A hollow motor shaft turns at about 3,000 rpm inside a robot joint, round a slow cable tube. At its free end we need one part that does two jobs: it carries the glass code disc that measures the motor, and it holds the small bearing that steadies the tube.

Take the shaft's end face as zero, with plus pointing away from the motor. The shaft's end is 20.46 mm across, with a 17.5 mm bore. The bearing is 15 x 21 x 4, and its lower face belongs at +0.5. The disc has a 23.5 mm bore, is 0.6 mm thick, and its lower face belongs at +2.6. Both are glued in.

A thread begins on the shaft at -3.4, and a ring on the tube sits at +5.0. The optical reader comes within 21.5 mm of the axis. The part must come off for service. Torque is negligible, but the disc must run true. We need 4,500 a year.

Disc, bearing and shaft must share one axis, so I turn all three seats on one small piece of 6061-T6 bar. It is 30 mm across and 7.4 mm long, from -3.2 to +4.2, which clears the thread below and the ring above.

Inside, a lip 0.5 mm thick lies between the shaft's 20.5 mm seat and the bearing's 21 mm seat. It butts against the shaft's end. That sets the height of bearing and disc without measuring.

The disc sits on a shoulder at +2.6, round a spigot 23.44 mm across, which leaves 0.03 mm all round for glue. The wall between disc and bearing is 1.2 mm there, enough for parts that carry almost no load.

One M2 set screw, drilled in from the side, holds the hub to the shaft. With so little torque it is enough, and it lets the hub come off again.

CAD program (CadQuery, mm):

```python
"""Large encoder hub. +Z points away from the motor; the shaft's end face, the brief's zero, lies at Z = 37.6 here."""

import cadquery as cq

BOND = 0.03
BEARING_FIT = 0.005
SHORT_POST = 8
TALL_POST = 16
BOARD, BRACKET = 1.6, 2
MAGNET_RING = 3
SET_SCREW = (2, 3)
HEAD_HEIGHT = 2.5
HEAD_GAP, RING_SHIM = 0.5, 1  # the shim is chosen from 0.1 to 2 by a depth gauge laid on the tall posts, and sets the gap within 0.1

sleeve_top = 18
tube_bearing = (15, 21, 4)
shaft_bore = 17.5
hub_seat = 20.5
hub_r = 15

deck = sleeve_top + 6  # top of the bearing plate
board_top = deck + SHORT_POST + BOARD
thread_end = board_top + 0.6
set_screw_z, shaft_end, tube_bearing_z, disc_z = (board_top + up for up in (2.6, 4, 4.5, BRACKET + 4.6))
disc_bore = tube_bearing[1] + 2.5
cover_z = board_top + TALL_POST
ring_z = cover_z - HEAD_HEIGHT - HEAD_GAP - MAGNET_RING - RING_SHIM  # the cable tube's shoulder

bore, spigot, race, lip = hub_seat / 2, disc_bore / 2 - BOND, tube_bearing[1] / 2 + BEARING_FIT, shaft_bore / 2 + 0.3
low, top = thread_end + 0.2, ring_z - 0.8

# Body and the spigot for the disc
hub = (
    cq.Workplane("XY", origin=(0, 0, low))
    .circle(hub_r)
    .extrude(disc_z - low)
    .edges("%CIRCLE")
    .chamfer(0.2)
    .faces(">Z")
    .workplane()
    .circle(spigot)
    .extrude(top - disc_z)
)

# Bearing race from above, shaft seat from below, and the lip between them
hub = (
    hub.faces(">Z")
    .workplane()
    .hole(2 * race, top - tube_bearing_z)
    .faces(">Z")
    .edges()
    .chamfer(0.3)
    .faces("<Z")
    .workplane()
    .hole(2 * bore, shaft_end - low)
    .faces("<Z")
    .edges(cq.selectors.RadiusNthSelector(0))
    .chamfer(0.3)
    .faces(">Z")
    .workplane()
    .hole(2 * lip)
)

# Set screw hole through the wall
set_screw_hole = (
    cq.Workplane("YZ", origin=(-hub_r, 0, set_screw_z))
    .circle(SET_SCREW[0] / 2)
    .extrude(hub_r - bore + 1)
)

result = hub.cut(set_screw_hole)
```
